- Carries the upright steering spindle of a forklift's rear wheels, and the posts of the bridge that holds the steering motor.
- Datum: the steering axis. The frame's rear bulkhead, to which it is welded, has its face 241 mm ahead. Two upright gussets join both from above.
- Spindle housing, from below: 119.84 mm barrel through the deck, 186 mm flange under it, six M12 screws on a 155 mm circle.
- Four posts stand 95 and 195 mm ahead of the axis, 95 mm to either side, on 13.97 mm spigots with M12 nuts below. They set the centre distance of the steering gears.
- Room in the counterweight: 152 mm to either side and 125 mm behind the axis.
- Wheel load: 16 kN upward on the axis.
- One per truck, 300 a year.

The wheels lift the deck like a cantilever: 16 kN × 0.241 m = 3.9 kNm at the bulkhead. A plate 288 mm wide and 25.4 mm thick has a section modulus of 31,000 mm³, so it would see 125 MPa even without the gussets. I take S355 and cut the outline thermally.

The deck is 8 mm narrower than its room on each side and ends 117 mm behind the axis, with 100 mm corners to follow the pocket.

Gear mesh depends on where the housing stands relative to the posts. The 120 mm bore and the four 14 mm post holes are therefore finished in one set-up after cutting, and locate barrel and spigots with 0.16 and 0.03 mm of play. The six screw holes are plain 13.5 mm clearance holes, since the barrel does the centring.

The part in build123d (millimetres):

```python
"""Steering deck. x runs rearward, with the steering axis at x = 1450, y = 0; z runs up from the deck's underside."""

import math
from functools import cache
from build123d import *

def polar(radius, degrees, centre=(0, 0)):
    return centre[0] + radius * math.cos(math.radians(degrees)), centre[1] + radius * math.sin(math.radians(degrees))


def ring_of(count, diameter, first=0, centre=(0, 0)):
    return [polar(diameter / 2, first + 360 * k / count, centre) for k in range(count)]


def grid(us, vs):
    return [(u, v) for u in us for v in vs]


def span(size, middle=0):
    return middle - size / 2, middle + size / 2


def mirrored(half, across=0):
    """A whole outline from its half; across is the coordinate that changes sign."""
    return [*half, *(tuple(-c if k == across else c for k, c in enumerate(corner)) for corner in half[::-1] if corner[across])]


T19 = 19.05
T25 = 25.4
CLEAR = {3: 3.4, 4: 4.5, 5: 5.5, 6: 6.6, 8: 9, 10: 11, 12: 13.5, 16: 17.5}
WHEELBASE = 1450
WELL_END = 1190
BULKHEAD_BACK = WELL_END + T19
DECK_Y = 144
DECK_END = 1567
STEER_BOLT_PCD = 155
BRIDGE_POSTS = grid((1255, 1355), span(190))
STEER_BARREL_D = 120
POST_SPIGOT = 14
WAY = {"x": Vector(1, 0, 0), "y": Vector(0, 1, 0), "z": Vector(0, 0, 1)}
CUT = Mode.SUBTRACT


def spot(axis, at, u, v):
    """A point on the plane square to that axis: u and v are the other two coordinates, in the order x, y, z."""
    return Vector({"x": (at, u, v), "y": (u, at, v), "z": (u, v, at)}[axis])


def centre_line(corners, closed=False):
    """Lines and tangent arcs through corners (x, y, z, radius)."""
    points, runs, edges = [Vector(c[:3]) for c in corners], [], []
    for k, (corner, p) in enumerate(zip(corners, points)):
        if len(corner) < 4 or not corner[3]:
            runs.append([p])
            continue
        back, on = (points[k - 1] - p).normalized(), (points[(k + 1) % len(points)] - p).normalized()
        half, r = math.acos(back.dot(on)) / 2, corner[3]
        runs.append([p + back * (r / math.tan(half)), p + (back + on).normalized() * (r / math.sin(half) - r), p + on * (r / math.tan(half))])
    for k, run in enumerate(runs):
        following = runs[(k + 1) % len(runs)][0]
        if len(run) == 3:
            edges.append(Edge.make_three_point_arc(*run))
        if (closed or k < len(runs) - 1) and (following - run[-1]).length > 1e-6:
            edges.append(Edge.make_line(run[-1], following))
    return Wire(edges)


def sketch(axis, at, corners):
    """A closed outline of corners (u, v, radius) on the plane square to that axis."""
    with BuildSketch({"x": Plane.YZ.offset(at), "y": Plane.XZ.offset(-at), "z": Plane.XY.offset(at)}[axis], mode=Mode.PRIVATE) as outline:
        make_face(centre_line([(c[0], c[1], 0, *c[2:]) for c in corners], closed=True).edges())
    return outline.sketch


def prism(axis, start, end, corners, mode=Mode.ADD):
    extrude(sketch(axis, start, corners), end - start, dir=WAY[axis], mode=mode)


def seats(axis, at, centres, way=1):
    """Places whose z points along the axis (way -1: against it)."""
    return [Location(Plane(spot(axis, at, *c), WAY["y" if axis == "x" else "x"], WAY[axis] * way)) for c in centres]


def boss(axis, start, end, diameter, centres=((0, 0),), mode=Mode.ADD):
    with Locations(*seats(axis, (start + end) / 2, centres)):
        Cylinder(diameter / 2, abs(end - start), mode=mode)


def drill(axis, start, end, diameter, centres=((0, 0),)):
    boss(axis, start, end, diameter, centres, CUT)


@cache
def make_steering_deck():
    with BuildPart() as deck:
        prism("z", 0, T25, mirrored([(BULKHEAD_BACK, DECK_Y), (DECK_END, DECK_Y, 100)], 1))
        drill("z", 0, T25, STEER_BARREL_D, [(WHEELBASE, 0)])
        drill("z", 0, T25, CLEAR[12], ring_of(6, STEER_BOLT_PCD, 30, (WHEELBASE, 0)))
        drill("z", 0, T25, POST_SPIGOT, BRIDGE_POSTS)
    return deck.part


result = make_steering_deck()
```
